Two arms hold a swinging camera ball, and this block joins them to the rotating neck behind. Zero is where the swing axis (vertical) crosses the rotate axis. The ball sweeps a 41 mm radius; the neck's 42 mm flange lies at 68 mm back, with a 16 mm pilot 3.5 mm long and four screw holes for M3 at 16 mm to the sides and 7 mm up and down. The arms are 58 mm wide, their inner faces 24 mm above and below the axis, with M3 holes 14.5 mm to each side at 51 and 58.5 mm back. A gearmotor, 12 x 10 mm with a tail board of 15 x 10 mm that reaches 9 mm to one side, hangs from the upper arm at 53.1 mm, and wires pass from the neck to its tail and to the lower arm. Each arm carries a cap, whose M2.5 screws may come through the arm's inner face 25 mm to each side at 61 mm back. Two M8 x 1 gas valves, up to 12 mm tall with 12 mm hexagons, must not stand out. All joints hold 1 bar; 88 N may land on the ball at the swing axis. The block must turn within a 45 mm radius. Build 150 a year.

With the ball sweeping 41 mm and the flange at 68 mm, the block runs from 42 to 68 mm back. It is milled from 6061 and anodised: light at the end of a long neck, and good for gas-tight faces.

A well of 21 x 17 mm goes right through from arm to arm. It takes the motor with its tail board and the wires, and leaves 4.5 mm walls front and back. The tail board sets the well's corner radius of 4 mm: with 5.5 mm, one corner of the board would lie 5.59 mm from the radius's centre and foul the wall by 0.09 mm, while 4 mm clears it by 0.5 mm. An O-ring groove surrounds each mouth, and another the pilot bore. The arms drop between side cheeks 3.5 mm high, which take sideways knocks off the screws.

The valves sit in 19 mm pockets, 12 mm deep in the sides, wide enough for a thin socket. With 2 mm chamfers the 63 x 55 mm section turns within 41 mm.

A load of 88 N on the ball makes 88 × 68 = 6.0 N m at the flange. At the worst angle that is about 230 N on one M3 screw, well within its strength.

The model, in FreeCAD:

```python
"""Fork base."""

import math
import FreeCAD as App
import Part
from FreeCAD import Vector

PITCH = {1.6: 0.35, 2: 0.4, 2.5: 0.45, 3: 0.5, 4: 0.7, 5: 0.8, 6: 1}
CLEAR = {1.6: 1.8, 2: 2.4, 2.5: 2.9, 3: 3.4, 4: 4.5, 5: 5.5, 6: 6.6}
CORD, GROOVE_W, GROOVE_H = 1.5, 2, 1.15  # every O-ring has this cord and groove
LEAD = 0.4  # lead-in chamfer
ARM_R = 29
ARM_Z = 24
FORK_THROAT, FORK_END = 42, 68  # front and back of the fork's base
BASE_W, CHEEK_Z, CHEEK_CHAMFER = 63, 27.5, 2
CAP_SCREWS = [(s * x, y) for x, y in ((19.3, -16), (25, 12), (25, 37), (25, 61)) for s in (-1, 1)]
ARM_SCREWS = [(x, y) for y in (51, 58.5) for x in (-14.5, 14.5)]
BASE_ROOM, BASE_SEAL = (21, 17, 4), (40, 21, 5)  # motor well, its corners clear of the motor's tail board, and the O-ring round it
BASE_Y = (FORK_THROAT + FORK_END) / 2
HEAD_VALVE_Y, HEAD_VALVE_ROOM, HEAD_VALVE_DEEP = 53, 19, 12  # fill and relief valve lie sunk in the sides of the base
NECK_PILOT = 16
BASE_SEAL_BORE = 20
FLANGE_SCREWS = [(x, y) for y in (7, -7) for x in (-16, 16)]


def plain_hole(d, depth, at, into):
    return Part.makeCylinder(d / 2, depth, at, into)


def drill_depth(d, depth):
    """Full-diameter depth of the tap drill under a thread of that depth."""
    return depth + 1.5 * PITCH[d] + 0.1


def tapped_hole(d, depth, at, into):
    core, full = d - PITCH[d], drill_depth(d, depth)
    thread = Part.makeCylinder(d / 2, depth, at, into)
    drill = Part.makeCylinder(core / 2, full - depth, at + into * depth, into)
    tip = Part.makeCone(core / 2, 0, core / 2 / math.tan(math.radians(70)), at + into * full, into)
    return thread.fuse(drill).fuse(tip)


def slab(size, z, height, grow=0, at=(0, 0)):
    """Block with round corners (width, height, radius), offset by grow."""
    w, h, r = size[0] + 2 * grow, size[1] + 2 * grow, size[2] + grow
    block = Part.makeBox(w, h, height, Vector(at[0] - w / 2, at[1] - h / 2, z))
    return block.makeFillet(r, [e for e in block.Edges if e.BoundBox.ZLength > height / 2])


def groove(outline):
    """An O-ring groove along a line that is given as a function of its offset."""
    return outline(GROOVE_W / 2).cut(outline(-GROOVE_W / 2))


def ring_groove(bore, at, into):
    """Face groove for a round O-ring."""
    inner = bore + CORD - GROOVE_W
    outside = Part.makeCylinder(inner / 2 + GROOVE_W, GROOVE_H, at, into)
    return outside.cut(Part.makeCylinder(inner / 2, GROOVE_H, at, into))


middle = (0, BASE_Y)
depth_y = FORK_END - FORK_THROAT
base = Part.makeBox(BASE_W, depth_y, 2 * CHEEK_Z, Vector(-BASE_W / 2, FORK_THROAT, -CHEEK_Z))
base = base.makeChamfer(CHEEK_CHAMFER, [e for e in base.Edges if e.BoundBox.YLength > depth_y / 2])

# the arms lie between the cheeks
arm_w = 2 * ARM_R + 0.1
for z in (ARM_Z, -ARM_Z - 10):
    base = base.cut(Part.makeBox(arm_w, depth_y + 2, 10, Vector(-arm_w / 2, FORK_THROAT - 1, z)))

base = base.cut(slab(BASE_ROOM, -ARM_Z, 2 * ARM_Z, at=middle))

for side in (1, -1):
    into = Vector(0, 0, -side)
    groove_z = ARM_Z - GROOVE_H if side > 0 else -ARM_Z
    base = base.cut(groove(lambda g: slab(BASE_SEAL, groove_z, GROOVE_H, g, middle)))
    for x, y in ARM_SCREWS:
        base = base.cut(tapped_hole(3, 6, Vector(x, y, side * ARM_Z), into))
    for x, y in CAP_SCREWS[-2:]:
        base = base.cut(plain_hole(CLEAR[3], 1.5, Vector(x, y, side * ARM_Z), into))  # room for the tips of the caps' screws

for side in (1, -1):  # M8 x 1
    into = Vector(-side, 0, 0)
    base = base.cut(plain_hole(HEAD_VALVE_ROOM, HEAD_VALVE_DEEP, Vector(side * BASE_W / 2, HEAD_VALVE_Y, 0), into))
    seat = Vector(side * (BASE_W / 2 - HEAD_VALVE_DEEP), HEAD_VALVE_Y, 0)
    base = base.cut(plain_hole(8, HEAD_VALVE_DEEP, seat, into))

back, into = Vector(0, FORK_END, 0), Vector(0, -1, 0)
base = base.cut(Part.makeCone(NECK_PILOT / 2 + LEAD, NECK_PILOT / 2, LEAD, back, into))
base = base.cut(plain_hole(NECK_PILOT, 6.5 - LEAD, back + into * LEAD, into))
base = base.cut(ring_groove(BASE_SEAL_BORE, back, into))
for x, z in FLANGE_SCREWS:
    base = base.cut(tapped_hole(3, 7.5, Vector(x, FORK_END, z), into))

result = base.removeSplitter()
Part.show(result)
```
